Each rear corner of a weight bench ends in a level steel toe, and its underside is 7 mm above the floor. Design the foot that goes beneath it. It must grip without marking the floor and must not twist round on its single screw.

Datum: the screw's axis, in the toe's underside. The toe's outer end is an arc of 50 mm radius centred 10 mm inboard of the datum, and its sides narrow slightly to 96 mm at 39 mm inboard. There the steel bends upward with a 15 mm outer radius. Round the screw the toe has a hollow, 32 mm wide at the mouth, narrowing at 45 degrees to 22 mm, 5 mm deep. An M6 screw comes down through the hollow's roof and reaches 9 mm below it.

Load: 1,465 N. Floors may be damp. We need 40,000 a year.

Rubber gives the grip, but common black rubber can mark or stain a floor, so the compound must be a non-marking, non-staining grade. Compression moulding lets me cure it round a steel thread: a bought M6 tee nut, 10 mm long with a 25 mm flange. The nut's end stands level with the hollow's roof, and 2 mm of rubber stays under its flange. An 8 mm hole runs on through the sole.

A tapered rubber boss rises 6 mm into the 5 mm hollow. The screw squeezes it by 1 mm and then pulls steel against steel, so the joint can't go slack as the rubber settles. The boss is 24 mm across at its base, which leaves room for it to bulge.

A heel 76 mm wide fills the space under the toe's bend and stops the foot from turning. The outline lies 1 mm inside the toe's edge.

The sole has grooves 2 mm wide and 1.5 mm deep, every 5 mm. They stop at least 4 mm from the edge and leave a plain island 30 mm across under the nut.

The model, in CadQuery:

```python
"""Rear foot. The origin is on the screw's axis, in the face that lies under the toe."""

from math import cos, radians, sin, tan
import cadquery as cq

TREAD_PITCH = 5
TREAD_W = 2
TREAD_DEPTH = 1.5
TOE_T = 5
TOE_BEND = 10
TOE_R, TOE_CENTRE, TOE_TAPER = 50, 29, 4  # places on the toe count from the end of the bend
BOSS_Y = 39
BOSS_H = 5
FOOT_H, FOOT_INSET = 7, 1
FOOT_BOSS, FOOT_BOSS_TAPER, FOOT_SQUEEZE = 24, 25, 1  # the screw squeezes the boss until the insert meets the toe
HEEL_W, HEEL_L = 76, 9  # it lies against the toe's bend and keeps the foot from turning
SOLE_BORDER, SOLE_ISLAND, SOLE_GROOVES = 4, 30, 14  # the tread stops short of the edge and of the insert
INSERT_H, INSERT_T, INSERT_D = 10, 1.5, 8  # tee nut M6 x 10, moulded into the rear foot


def toe_outline(workplane, inset=0):
    r, taper = TOE_R - inset, radians(TOE_TAPER)
    x, y = r * cos(taper), TOE_CENTRE - r * sin(taper)
    half = x - (y - inset) * tan(taper)
    return (
        workplane.moveTo(-x, y)
        .lineTo(-half, inset)
        .lineTo(half, inset)
        .lineTo(x, y)
        .threePointArc((0, TOE_CENTRE + r), (-x, y))
        .close()
    )


def flanged_nut(d, height, flange, t, barrel, hole, sink, pcd):
    """Screw-on tee nut: the flange stands on z = 0, the barrel points to -z."""
    return (
        cq.Workplane("XY")
        .circle(flange / 2)
        .extrude(t)
        .union(cq.Workplane("XY", origin=(0, 0, t)).circle(barrel / 2).extrude(-height))
        .faces(">Z")
        .workplane(origin=(0, 0, t))
        .polarArray(pcd / 2, 0, 360, 3)
        .cskHole(hole, sink, 90, depth=t)
        .faces(">Z")
        .workplane(origin=(0, 0, t))
        .hole(d)
    )


def make_insert():
    return flanged_nut(6, INSERT_H, flange=25, t=INSERT_T, barrel=INSERT_D, hole=3.5, sink=5.4, pcd=17.5)


outer = TOE_T + TOE_BEND
sole = cq.Workplane("XY", origin=(0, -BOSS_Y, -FOOT_H))
foot = toe_outline(sole, FOOT_INSET).extrude(FOOT_H)

heel = (
    cq.Workplane("YZ")
    .moveTo(-BOSS_Y - HEEL_L, -FOOT_H)
    .rect(HEEL_L + FOOT_INSET, FOOT_H + outer, centered=False)
    .extrude(HEEL_W / 2, both=True)
    .cut(cq.Workplane("YZ").moveTo(-BOSS_Y, outer).circle(outer).extrude(HEEL_W, both=True))
)

# boss that reaches up into the toe's emboss
boss = cq.Workplane("XY").circle(FOOT_BOSS / 2).extrude(BOSS_H + FOOT_SQUEEZE, taper=FOOT_BOSS_TAPER)

tread = (
    cq.Workplane("XY", origin=(0, 0, -FOOT_H))
    .rarray(1, TREAD_PITCH, 1, SOLE_GROOVES)
    .rect(2 * TOE_R, TREAD_W)
    .extrude(TREAD_DEPTH)
    .intersect(toe_outline(sole, FOOT_INSET + SOLE_BORDER).extrude(TREAD_DEPTH))
    .cut(cq.Workplane("XY", origin=(0, 0, -FOOT_H)).circle(SOLE_ISLAND / 2).extrude(TREAD_DEPTH))
)

# in the rear foot: flange down, the barrel's end against the toe
insert = (
    make_insert()
    .rotate((0, 0, 0), (1, 0, 0), 180)
    .translate((0, 0, BOSS_H - INSERT_H + INSERT_T))
)

result = (
    foot.union(heel)
    .union(boss)
    .cut(tread)
    .faces(">Z")
    .workplane(origin=(0, 0, 0))
    .hole(INSERT_D)
    .cut(insert)
)
```
